Design the bracket that holds the RF output jack in the rear of a rack-mount generator. Someone will lean on the plug: allow 50 N up, down or sideways at its end, 45 mm out from the jack's seat.

All sizes run from the jack's axis, seen from outside.

- N jack: flange 25.4 mm square, holes on an 18.26 mm square, body 14 mm in diameter passing inwards. It is screwed on from outside.
- Rear panel, 1.5 mm thick: the bracket lies against its inner face. The panel has a notch 26.4 mm wide from 13.2 mm below the axis, open at the top, and 3.4 mm holes 20 mm to either side, 14.5 mm up. Its side lip is 26 mm to the left. Its top edge is 25.5 mm up, and the top lip that closes it to the cover begins only 25 mm to the right.
- Top cover: inner face 28.5 mm up. The notch should be closed up to it, to keep RF in.
- Side panel's top lip: ends 13 mm to the left, underside 27 mm up.

It is used indoors, and 300 are needed each year.

The plug works as a lever on this bracket, so bending decides the thickness. 50 N at 45 mm is 2,250 N·mm. Across the line of the panel screws the plate is 49 mm wide less two 3 mm holes, which gives 6 × 2,250 / (43 × 3²) = 35 MPa. In 1.5 mm sheet it would be 140 MPa, where this mild steel can begin to yield. So the bracket is 3 mm steel, cut, folded once and zinc-plated.

The thickness also gives the six M3 holes 3 mm of thread, or six turns, without nuts behind. Four take the jack and two the panel's screws. The 15 mm bore clears the jack's body by 0.5 mm all round.

At the top the plate turns inwards in a 16 mm lip under the cover. The bend closes the notch to within 0.5 mm a side, and the lip bears on the cover when the plug is pushed down. Above the panel's top edge a slot 3 mm high stays open to the right of the bend, 12 mm long, and a lower one to the left, under the side panel's lip. Even the tenth harmonic of 13.56 MHz has a wave 2.2 m long, so slots this short let little out. The lip is only 25.4 mm long, so it ends 0.3 mm short of the side panel's lip.

The part in CadQuery (millimetres):

```python
"""Outlet bracket, in its place in the case.

The origin is the middle of the case's lower rear edge. Seen from outside, x runs to the right, y inwards and z up.
The jack's axis is at x = -186, z = 119.
"""

import math

import cadquery as cq

T = 1.5
OUTLET_T = 3  # bears a hand's force on the RF plug
LIP = 16
HEIGHT = 149
OUTLET_X = -186
OUTLET_Z = 119
OUTLET_SCREW_Z = 133.5
OUTLET_SCREW_PITCH = 40
N_FLANGE = 25.4
N_HOLES = 18.26
N_BODY = 14


def flange(x, y, z, length, leg=LIP, t=T):
    """A right-angle bend and its leg. From the middle of the outer corner the sheet lies downwards, the leg to the front."""
    s = math.sqrt(0.5)
    cy, cz = y + 2 * t, z - 2 * t  # centre of the bend
    return (
        cq.Workplane("YZ", origin=(x, 0, 0))
        .moveTo(y, cz)
        .lineTo(y + t, cz)
        .threePointArc((cy - t * s, cz + t * s), (cy, z - t))
        .lineTo(y + leg, z - t)
        .lineTo(y + leg, z)
        .lineTo(cy, z)
        .threePointArc((cy - 2 * t * s, cz + 2 * t * s), (y, cz))
        .close()
        .extrude(length / 2, both=True)
    )


low = OUTLET_Z - 16
high = HEIGHT - T - 2 * OUTLET_T

bracket = (
    cq.Workplane("XY", origin=(OUTLET_X, T, low))
    .box(OUTLET_SCREW_PITCH + 9, OUTLET_T, high - low, centered=(True, False, False))
    .union(flange(OUTLET_X, T, HEIGHT - T, N_FLANGE, t=OUTLET_T))
)

screw_z = OUTLET_SCREW_Z - OUTLET_Z
bracket = (
    bracket.copyWorkplane(cq.Workplane("XZ", origin=(OUTLET_X, T, OUTLET_Z)))
    .pushPoints([(0, 0)])
    .hole(N_BODY + 1, OUTLET_T)
    .pushPoints([(-OUTLET_SCREW_PITCH / 2, screw_z), (OUTLET_SCREW_PITCH / 2, screw_z)])
    .hole(3, OUTLET_T)
    .rarray(N_HOLES, N_HOLES, 2, 2)
    .hole(3, OUTLET_T)
)

result = bracket
```
